- One of two side walls of a jaw crusher's welded frame. It ties the front wall to the rear beam and carries one shaft bearing.
- Datum: x from the shaft's axis, z from the foundation, depth from the inner face. The axis is at z 1535.
- Bearing housing, welded in. Its outline from the axis: (±140, −340), (±395, −161), then straight up.
- Foot flange below, top at z 40. Ledge outside, top at z 1480. The frame runs from x −745 to 1515.
- Cheek plates inside, on M30 bolts at (940, 1380), (574, 1318), (849, 885), (889, 648), (965, 172).
- Block guide inside, on M30 bolts at x −115, 0, 115, z 565. Corners: (−240, 566), (−21, 455), (160, 525), (160, 615), (−235, 615). It pushes up with about 0.2 MN.
- A seat at z 245 must be visible from outside near x 512, behind a 220 mm screen with four M8 screws on a 190 mm circle.
- Loads: 0.8 MN lengthwise, 0.67 MN down at the bearing.
- Outdoors; 40 a year.

The wall is mainly a tension member, so I make it one flame-cut plate of S355, 2260 × 1440 × 50 mm. The weakest section lies under the bearing. It is 1155 mm high there and keeps about 53 700 mm² after the guide's pocket and bolt hole: 0.8 MN gives 15 MPa, before bending.

The notch follows the housing's outline, so the housing can be welded along its whole lower edge from both faces. Bolts alone would have to hold the guide's 0.2 MN by friction. I sink a pocket 20 mm into the inner face instead, and its upper edge takes the push. It is 0.5 mm larger than the guide and has 20 mm corners.

The sight hole is 160 mm. A 224 mm recess, 22 mm deep, takes the screen and its screw heads below the inner face. The M30 holes are 33 mm. Pocket, recess and holes are all cut from the inner face in one clamping, before the frame is welded, so that they sit true to each other. Once it is welded, the other wall stands 1000 mm away and the rear beam about 25 mm behind the pocket, which leaves no room for a milling head.

The model, in OpenSCAD:

```openscad
// Far side wall: the near one, mirrored. x is the brief's x, and y is its z, the height above the foundation.
// The inner face is z = 0, and the plate lies below it, down to z = -50.

$fn = 96;
eps = 0.01;

SHAFT_Z = 1535;
FRONT = 1515;                       // edges of the side walls
REAR = -745;
TOP = 1480;
WALL_T = 50;
PLATE_T = 40;
WINDOW = [512, 245];                // inspection hole, level with the jaw's toggle seat
WINDOW_D = 160;
SCREEN_D = 220;
SCREEN_SUNK = 22;
SCREEN_SCREW_R = 95;
SCREEN_RECESS_D = SCREEN_D + 4;
SCREEN_TAP = [8, 16];
WAY_Z = -130;                       // the milled way that the toggle block slides on
SADDLE_HALF = 395;
SADDLE_DEPTH = 340;
SADDLE_FOOT = 140;
SADDLE_EAR = 25;
SADDLE_RIB_ANGLE = 35;
UPPER_CHEEK_BOLTS = [[940, 1380], [574, 1318], [849, 885]];
LOWER_CHEEK_BOLTS = [[889, 648], [965, 172]];
CHEEK_BOLTS = concat(UPPER_CHEEK_BOLTS, LOWER_CHEEK_BOLTS);
TOGGLE_L = 400;
TOGGLE_SLOPE = 26;                  // the toggle's, as drawn
SEAT_SLOPE = 30;                    // seats and shims stand square to the middle of the toggle's swing
ROLL_RISE = [1.5, 2.5];             // rolling lifts the middle of its front and rear end so far off their seats at the narrowest setting; they are drawn there
TOGGLE_FRONT = [375, WINDOW.y];     // it leaves the jaw 300 deep at its seat
TOGGLE_REAR = swung([-TOGGLE_L - ROLL_RISE[0] - ROLL_RISE[1], 0], -TOGGLE_SLOPE, TOGGLE_FRONT);
GUIDE_X = [-115, 0, 115];
GUIDE_Z = 565;
GUIDE_ENDS = [-235, 160];           // from its middle bolt; its sole along the beam
GUIDE_TOP = 50;
GUIDE_CHIN = -40;
GUIDE_SOLE = [-290, -45];
GUIDE_SUNK = 20;
GUIDE_CORNER = 20;
GUIDE_PLAY = 0.5;                   // in its pocket, whose upper and front edges it bears on
BLOCK_EAR_H = 80;
GIB_X = -275;
GIB_SLOPE = 3;
GIB_H = 50;
GIB_Z = WAY_Z + BLOCK_EAR_H;
PITCH = 1.25;                       // M8
CLEAR = 33;                         // M30

// A point of a side view that is turned by angle and set at origin.
function swung(point, angle, origin = [0, 0]) =
    origin + [point.x * cos(angle) - point.y * sin(angle),
              point.x * sin(angle) + point.y * cos(angle)];

function bolt_circle(radius, count, start) =
    [for (k = [0 : count - 1]) swung([radius, 0], start + k * 360 / count)];

// A point of the rear beam's own axes in the side view.
function on_beam(point) = swung(point, -SEAT_SLOPE, TOGGLE_REAR);

// Of a block wedge, so far from its thin end.
function wedge_height(x) = GIB_H + x * tan(GIB_SLOPE);

// Of a block guide, or with play of its pocket, about its middle bolt.
function guide_corners(play = 0) = concat(
    [for (x = GUIDE_SOLE)
        on_beam([x - play, GIB_Z + wedge_height(x - GIB_X) - play]) - [0, GUIDE_Z]],
    [[GUIDE_ENDS[1], GUIDE_CHIN - play],
     [GUIDE_ENDS[1], GUIDE_TOP],
     [GUIDE_ENDS[0] - play, GUIDE_TOP]]);

SCREEN_SCREWS = bolt_circle(SCREEN_SCREW_R, 4, 45);
SADDLE_FLANK = [
    [SADDLE_FOOT, -SADDLE_DEPTH],
    [SADDLE_HALF, (SADDLE_HALF - SADDLE_FOOT) * tan(SADDLE_RIB_ANGLE) - SADDLE_DEPTH],
    [SADDLE_HALF, SADDLE_EAR]
];
SADDLE_OUTLINE = concat(SADDLE_FLANK,
    [for (i = [len(SADDLE_FLANK) - 1 : -1 : 0]) [-SADDLE_FLANK[i].x, SADDLE_FLANK[i].y]]);

module rounded_outline(points, radius) {
    offset(r = radius) offset(delta = -radius) polygon(points);
}

// Of the core hole under a blind thread.
function drilled_depth(depth) = depth + 3 * PITCH;

// What drill and tap take out of a blind hole, from z = 0 down.
module tapped(d, depth, point = 118) {
    core = (d - PITCH) / 2;
    floor_z = -drilled_depth(depth);
    rotate_extrude()
        polygon([[0, eps], [d / 2, eps], [d / 2, -depth], [core, -depth],
                 [core, floor_z], [0, floor_z - core * tan(90 - point / 2)]]);
}

// Drawn as seen from outside; z = 0 is its inner face.
module near_side_wall() {
    difference() {
        linear_extrude(WALL_T)
            difference() {
                translate([REAR, PLATE_T]) square([FRONT - REAR, TOP - PLATE_T]);
                translate([0, SHAFT_Z]) polygon(SADDLE_OUTLINE);
                translate(WINDOW) circle(d = WINDOW_D);
                for (p = concat(CHEEK_BOLTS, [for (x = GUIDE_X) [x, GUIDE_Z]]))
                    translate(p) circle(d = CLEAR);
            }

        // the pocket takes the guide's upward thrust
        translate([0, GUIDE_Z, -eps])
            linear_extrude(GUIDE_SUNK + eps)
                rounded_outline(guide_corners(GUIDE_PLAY), GUIDE_CORNER);

        translate([WINDOW.x, WINDOW.y, SCREEN_SUNK]) {
            translate([0, 0, -SCREEN_SUNK - eps])
                cylinder(d = SCREEN_RECESS_D, h = SCREEN_SUNK + eps);
            for (p = SCREEN_SCREWS)
                translate(p) rotate([180, 0, 0]) tapped(SCREEN_TAP[0], SCREEN_TAP[1]);
        }
    }
}

mirror([0, 0, 1]) near_side_wall();
```
